- One needed a year: the mast that holds two antennas away from a spacecraft's side, so that they see past it.
- Datum: the panel's face.
- Foot: a socket of 40.2 mm bore, with its floor 5 mm and its mouth 60 mm off the panel.
- The far end carries antennas and their plate, 0.49 kg, centred 39 mm beyond that end. The plate must be at least 430 mm off the panel.
- The fairing leaves 850 mm beside the panel, of which the antennas take 136 mm.
- Two 4 mm cables run down the inside.
- Launch load 8.75 g across the mast; its first mode must lie well above 20 Hz.

The socket asks for a round mast of 40 mm, and the cables ask for a hollow one, so this is plain tube sawn square at both ends. I take 2 mm of wall in aluminium 6063-T6, an ordinary extruded size.

A length of 480 mm puts the antennas' plate 485 mm off the panel, past the 430 mm needed and well inside the fairing. Of that, 55 mm stands in the socket and 425 mm is free.

At the socket's mouth the launch bends it with about 24 N m. The section modulus is 2,160 mm³, so the stress is 11 MPa, a small part of what the alloy bears. Stiffness matters more: with the antennas on its end the first mode comes to about 64 Hz on a rigid foot. The tube weighs 0.31 kg.

CAD program (OpenSCAD, mm):

```openscad
// Antenna boom. z = 0 is its end on the socket's floor, 5 mm off the panel's face.

$fn = 96;

MAST_D = 40;
MAST_WALL = 2;
BOOM_L = 480;

bore = MAST_D - 2 * MAST_WALL;
eps = 0.01;

difference() {
    cylinder(d = MAST_D, h = BOOM_L);
    translate([0, 0, -eps])
        cylinder(d = bore, h = BOOM_L + 2 * eps);
}
```
